- Pressure body in a shower handle: one on/off valve feeds three spray valves.
- Datum: hose washer face on the thread's axis; y up, z forward.
- Stems along z at y 67 (on/off), 82.5, 98 and 113.5; each closes rearward-facing 45° seats with a 4 × 1.5 O-ring centred at z −3.7, and moves back up to 3.7.
- Lid (ABS) closes the front at z 0.5, with outlets at y 148.4: x −8 from y 98, 0 from 113.5, 8 from 82.5. Its spigots, 2.2 deep, locate in dry pockets: 4.5 round at x ±8.2, y 74.75, and 3.1 wide at x 0, y 106.1. Cover (ABS) closes the back at z −12.6.
- Inlet spigot: axis z −3, two 9 × 1.5 O-rings at y 51 to 55, socket 11.4; 6 mm clips pull at x ±8, y 53.
- Head bosses: x ±16.5, y 149.1, z −0.9, leaning 10.5°, 2.2 mm screws.
- Shell: ribs under the foot at y 60.5, at z −7.4 for the body and 1.4 for the lid, with a step behind them at the same y; screw at −9/90.25, boss end z −4.8; room 25.5 wide at the foot.
- 10 bar, plus 100 N hose pull; 60 °C. 100,000 yearly.

Lid and cover are ABS and must be welded on, so the body is moulded ABS.

A 2 mm web carries the four seats. Inlet water reaches a pocket behind the on/off seat, passes to a chamber in front, and returns through an 8.3 × 2.9 mm port to a gallery behind the spray seats. Ducts on the front lead from there to the outlets. Throats are 6.2 mm, chambers 8.6 mm and pockets 10.4 mm. Gallery walls are about 1.75 mm thick, and 1.3 mm at the pockets' flat sides.

The mould parts at z −3, on the socket's axis and through the throats, so no line crosses a seat. One slide forms the socket. A half-round ledge in it keeps the O-rings on the spigot.

At 10 bar the socket adds 102 N to the hose's 100 N. Two lugs hold the clips over 9.6 mm², at 21 MPa. A bulkhead at the foot passes about half the hose's pull, 50 N, to the shell's rear ribs; the lid's foot bears the rest on the front pair. Gusseted ears, 4 mm thick, take the head's screws.

The part in FreeCAD (millimetres):

```python
"""Valve body."""

import math
import FreeCAD as App
import Part
from FreeCAD import Vector

TILT = 10.5
HEAD_Y, HEAD_Z = 191.7, 26.9
LEAN = App.Placement(Vector(0, HEAD_Y, HEAD_Z), App.Rotation(Vector(1, 0, 0), TILT))
DRAFT = 1
STOP_RIBS, STOP_T = [(8.8, 1.4), (7, -7.4)], 1.6  # inner edge and level of the ribs between inlet tube and valve block
PAD = -16.1
EAR = -19.6
PORT_Y = -47
PORT_PITCH = 8
PORT_D = 5
NECK_SCREW_X = 16.5
EAR_T = 4
KEY_PITCH, PAUSE_Y = 15.5, 67
JET_KEY_Y, BLADE_KEY_Y, RAIN_KEY_Y = SPRAY_YS = [PAUSE_Y + k * KEY_PITCH for k in (1, 2, 3)]
VALVE_YS = [PAUSE_Y, *SPRAY_YS]
BODY_HALF, BODY_FOOT, BODY_TOP, BODY_R = 12, 60.5, 153, 2
LID_BACK = 0.5
WEB_TOP = -2.8
WEB_BACK = -4.8
GALLERY_BACK = -12.6
CHAMBER_D, POCKET_D, GALLERY_W, GALLERY_WALL, GALLERY_HALF = 8.6, 10.4, 7.4, 1.8, 6.5
CROSSOVER_Y, CROSSOVER_W, CROSSOVER_L = 75.1, 8.6, 3.2  # the port from the on/off valve's chamber back into the gallery
DRY_X, DRY_W, DRY_YS = 8.2, 4.6, [y - 7.4 for y in SPRAY_YS[1:]]  # dry pockets that keep the walls even and locate the lid's spigots
PLAY = 0.15  # a side, in running fits
THROAT_D = 6.2
SEAT_AT = -3.3
BLOCK_SCREW, NOTCH_W = (-9, JET_KEY_Y + KEY_PITCH / 2), 4.8
SCREW_HOLE = 2.5
MOUTH, SOCKET_END, SOCKET_BORE, SOCKET_OD, SOCKET_Z = 48, 58.8, 11.4, 14.4, -3
INLET_SEAL_ID = 9
INLET_SEAL_ROOM = 2
GLAND = MOUTH + 3
GLAND_END = GLAND + 2 * INLET_SEAL_ROOM
CLIP_Y = 53
CLIP_X = 8.4
CLIP_W = 6
HOOK_RAKE = math.tan(math.radians(10))
ALONG = Vector(0, 1, 0)


def polygon(points):
    return Part.Face(Part.makePolygon(points + points[:1]))


def outline(corners):
    """A closed wire through corners, each a single point or the three points of an arc."""
    edges = []
    for last, corner in zip(corners[-1:] + corners[:-1], corners):
        edges.append(Part.LineSegment(last[-1], corner[0]).toShape())
        if len(corner) == 3:
            edges.append(Part.Arc(*corner).toShape())
    return Part.Wire(edges)


def inset(height, taper):
    return abs(height) * math.tan(math.radians(taper))


def drafted(plan, z, height, taper):
    """A solid on plan(z, grow), which draws the outline at a level."""
    return Part.makeLoft([plan(z, 0), plan(z + height, -inset(height, taper))], True, True)


def rounded(z, y, width, length, radius, height, taper=0):
    """A block centred on (0, y), with sharp corners if radius is 0."""

    def plan(level, grow):
        r = radius + grow if radius else 0
        corners = []
        for k, (i, j) in enumerate(((1, 1), (-1, 1), (-1, -1), (1, -1))):
            centre = Vector(i * (width / 2 + grow - r), y + j * (length / 2 + grow - r), level)
            if radius:
                angles = [math.radians(90 * k + a) for a in (0, 45, 90)]
                corners.append([centre + Vector(r * math.cos(a), r * math.sin(a), 0) for a in angles])
            else:
                corners.append([centre])
        return outline(corners)

    return drafted(plan, z, height, taper)


def stroke(z, path, width, height, taper=0):
    """A band with round ends along a path."""

    def plan(level, grow):
        r = width / 2 + grow
        up = Vector(0, 0, 1)
        # there on the right of the path, and back on the other side
        walk = [Vector(x, y, level) for x, y in path + path[-2:0:-1]]
        corners = []
        for i, p in enumerate(walk):
            u = (p - walk[i - 1]).normalize()
            v = (walk[(i + 1) % len(walk)] - p).normalize()
            a, b = u.cross(up), v.cross(up)
            if u.cross(v).z < -1e-9:
                corners.append([p + (a + b) * (r / (1 + a.dot(b)))])
            else:
                corners.append([p + a * r, p + (u - v).normalize() * r, p + b * r])
        return outline(corners)

    return drafted(plan, z, height, taper)


def post(z, y, radius, height, taper):
    return Part.makeCone(radius, radius - inset(height, taper), height, Vector(0, y, z))


def in_handle(x, y, z):
    """A point of the head, in the handle's frame."""
    return LEAN.multVec(Vector(x, y, z))


OUTLET_Y = in_handle(0, PORT_Y, PAD).y


def block(z, height, taper=0):
    return rounded(z, (BODY_FOOT + BODY_TOP) / 2, 2 * BODY_HALF, BODY_TOP - BODY_FOOT, BODY_R, height, taper)


def gallery(grow, taper):
    """A round pocket behind each seat. That of the on/off valve is fed by the inlet, the others by the crossover."""
    depth = WEB_BACK - GALLERY_BACK
    pockets = [post(GALLERY_BACK, y, POCKET_D / 2 + grow, depth, taper) for y in VALVE_YS]
    passage = stroke(GALLERY_BACK, [(0, JET_KEY_Y), (0, RAIN_KEY_Y)], GALLERY_W + 2 * grow, depth, taper)
    crossover = rounded(
        GALLERY_BACK,
        CROSSOVER_Y - CROSSOVER_L / 2 + KEY_PITCH * 0.3,
        CROSSOVER_W + 2 * grow,
        KEY_PITCH * 0.6 + 2 * grow,
        1.2 + grow,
        depth,
        taper,
    )
    # flats on the pockets' walls clear the shell's step and screw boss
    flats = rounded(GALLERY_BACK, BODY_FOOT + 0.1 + BODY_TOP / 2, 2 * GALLERY_HALF, BODY_TOP, 0, depth, taper)
    return pockets[0].multiFuse(pockets[1:] + [passage, crossover]).removeSplitter().common(flats)


def socket_core():
    """The inlet socket's bore, and the funnel from it to the pocket behind the on/off seat."""
    r = SOCKET_BORE / 2
    bore = Part.makeCone(r + 0.5, r, 1, Vector(0, MOUTH, SOCKET_Z), ALONG).fuse(
        Part.makeCone(r, r - 0.02, SOCKET_END - MOUTH - 1, Vector(0, MOUTH + 1, SOCKET_Z), ALONG)
    )
    # a half-round ledge, clear of the funnel, keeps the O-rings on their seat
    length = SOCKET_END - GLAND_END
    x = -SOCKET_OD / 2
    ledge = polygon([
        Vector(x, GLAND_END, SOCKET_Z),
        Vector(x, SOCKET_END, SOCKET_Z - inset(length, 0.6)),
        Vector(x, SOCKET_END, SOCKET_Z + SOCKET_OD / 2),
        Vector(x, GLAND_END, SOCKET_Z + SOCKET_OD / 2),
    ]).extrude(Vector(SOCKET_OD, 0, 0))
    seal_r = INLET_SEAL_ID / 2 + PLAY
    opening = Part.makeCone(seal_r, seal_r - inset(length, 0.6), length, Vector(0, GLAND_END, SOCKET_Z), ALONG)
    sections = []
    for y, half, top, bottom in (
        (SOCKET_END, 4.7, -1.6, -8.4),
        (BODY_FOOT + 1.2, 3.9, -5, -8.3),
        (PAUSE_Y - 1.5, 3.8, -5.1, -8.2),
    ):
        middle = (top + bottom) / 2
        ellipse = Part.Ellipse(Vector(half, y, middle), Vector(0, y, top), Vector(0, y, middle))
        sections.append(Part.Wire([ellipse.toShape()]))
    funnel = Part.makeLoft(sections, True, True)
    return bore.cut(ledge.cut(opening)).fuse(funnel)


ear_y = in_handle(0, PORT_Y, EAR - EAR_T / 2).y
ears = stroke(-8, [(-NECK_SCREW_X, ear_y), (NECK_SCREW_X, ear_y)], 7, 10)
ears = ears.fuse(
    polygon([
        Vector(-NECK_SCREW_X - 1, ear_y - 3, -8),
        Vector(1 - BODY_HALF, ear_y - 7.5, -8),
        Vector(BODY_HALF - 1, ear_y - 7.5, -8),
        Vector(NECK_SCREW_X + 1, ear_y - 3, -8),
    ]).extrude(Vector(0, 0, 10))
)
ears = ears.cut(Part.makeBox(2 * BODY_HALF - 2, 20, 10, Vector(1 - BODY_HALF, ear_y - 10, -8)))
for x in (-NECK_SCREW_X, NECK_SCREW_X):
    ears = ears.cut(stroke(-8, [(x, ear_y - 0.3), (x, ear_y + 0.3)], SCREW_HOLE, 10))
slab = Part.makeBox(100, 300, EAR_T)
slab.Placement = LEAN.multiply(App.Placement(Vector(-50, -150, EAR - EAR_T), App.Rotation()))
ears = ears.common(slab)

body = Part.makeCylinder(SOCKET_OD / 2, BODY_FOOT + 2.5 - MOUTH, Vector(0, MOUTH, SOCKET_Z), ALONG)
body = body.cut(
    Part.makeBox(SOCKET_OD, 4.3, 5, Vector(-SOCKET_OD / 2, BODY_FOOT + 2 - 4.3 / 2, LID_BACK))
)  # room for the lid
body = body.fuse(block(WEB_TOP, LID_BACK - WEB_TOP, DRAFT))
screw_hole = Part.makeCylinder(SCREW_HOLE / 2, WEB_TOP - WEB_BACK, Vector(*BLOCK_SCREW, WEB_BACK))
body = body.fuse(block(WEB_BACK, WEB_TOP - WEB_BACK).cut(screw_hole))

# bulkhead that bears on the shell's ribs
bulkhead = rounded(
    WEB_BACK,
    BODY_FOOT + 1,
    2 * (BODY_HALF - BODY_R),
    2,
    0,
    -(WEB_BACK - STOP_RIBS[1][1] + STOP_T / 2),
    0.5,
)
body = body.fuse(bulkhead).fuse(gallery(GALLERY_WALL - 0.05, -0.6)).fuse(ears)

# lugs for the inlet tube's clips
lug = polygon([
    Vector(x, y, SOCKET_Z - CLIP_W / 2)
    for x, y in (
        (6, MOUTH + 1),
        (SOCKET_OD / 2, MOUTH + 1),
        (CLIP_X, CLIP_Y - 1.5),
        (CLIP_X, CLIP_Y),
        (6, CLIP_Y - (CLIP_X - 6) * HOOK_RAKE),
    )
]).extrude(Vector(0, 0, CLIP_W))
body = body.fuse(lug).fuse(lug.mirror(Vector(0, 0, 0), Vector(1, 0, 0)))
body = body.removeSplitter().cut(gallery(0, 0.6))


def channel(path, width):
    return stroke(WEB_TOP, path, width, LID_BACK - WEB_TOP, -0.6)


# The chambers in front of the seats, with the way to the crossover and the three spray ducts.
recesses = [post(WEB_TOP, y, CHAMBER_D / 2, LID_BACK - WEB_TOP, -0.6) for y in VALVE_YS[:3]]
recesses.append(
    rounded(
        WEB_TOP,
        CROSSOVER_Y + CROSSOVER_L / 2 - KEY_PITCH * 0.3,
        CROSSOVER_W,
        KEY_PITCH * 0.6,
        1.2,
        LID_BACK - WEB_TOP,
        -0.6,
    )
)
recesses.append(channel([(0, RAIN_KEY_Y), (0, OUTLET_Y - 1)], CHAMBER_D))
for x, y in ((PORT_PITCH, JET_KEY_Y), (-PORT_PITCH, BLADE_KEY_Y)):
    recesses.append(channel([(0, y), (x, y + 3), (x, OUTLET_Y + 0.8)], PORT_D))
for k, y in ((1, JET_KEY_Y), (-1, BLADE_KEY_Y)):
    recesses.append(channel([(k * DRY_X, PAUSE_Y - 2.5), (k * DRY_X, y - 5)], DRY_W))
for y, left in zip(DRY_YS, (-DRY_X, -2)):
    recesses.append(channel([(left, y), (2, y)], 3.2))
# The way down to the block's screw, between two keys and outside the water.
recesses.append(channel([BLOCK_SCREW, (-2 * BODY_HALF, BLOCK_SCREW[1])], NOTCH_W))
for recess in recesses:
    body = body.cut(recess)

body = body.cut(rounded(WEB_BACK, CROSSOVER_Y, CROSSOVER_W - 0.3, CROSSOVER_L - 0.3, 1, WEB_TOP - WEB_BACK))

r = THROAT_D / 2
seat = Part.makeCone(r + SEAT_AT - WEB_BACK, r, SEAT_AT - WEB_BACK, Vector(0, 0, WEB_BACK)).fuse(
    Part.makeCylinder(r, WEB_TOP - SEAT_AT, Vector(0, 0, SEAT_AT))
)
for y in VALVE_YS:
    body = body.cut(seat.translated(Vector(0, y, 0)))

result = body.cut(socket_core()).removeSplitter()
Part.show(result)
```
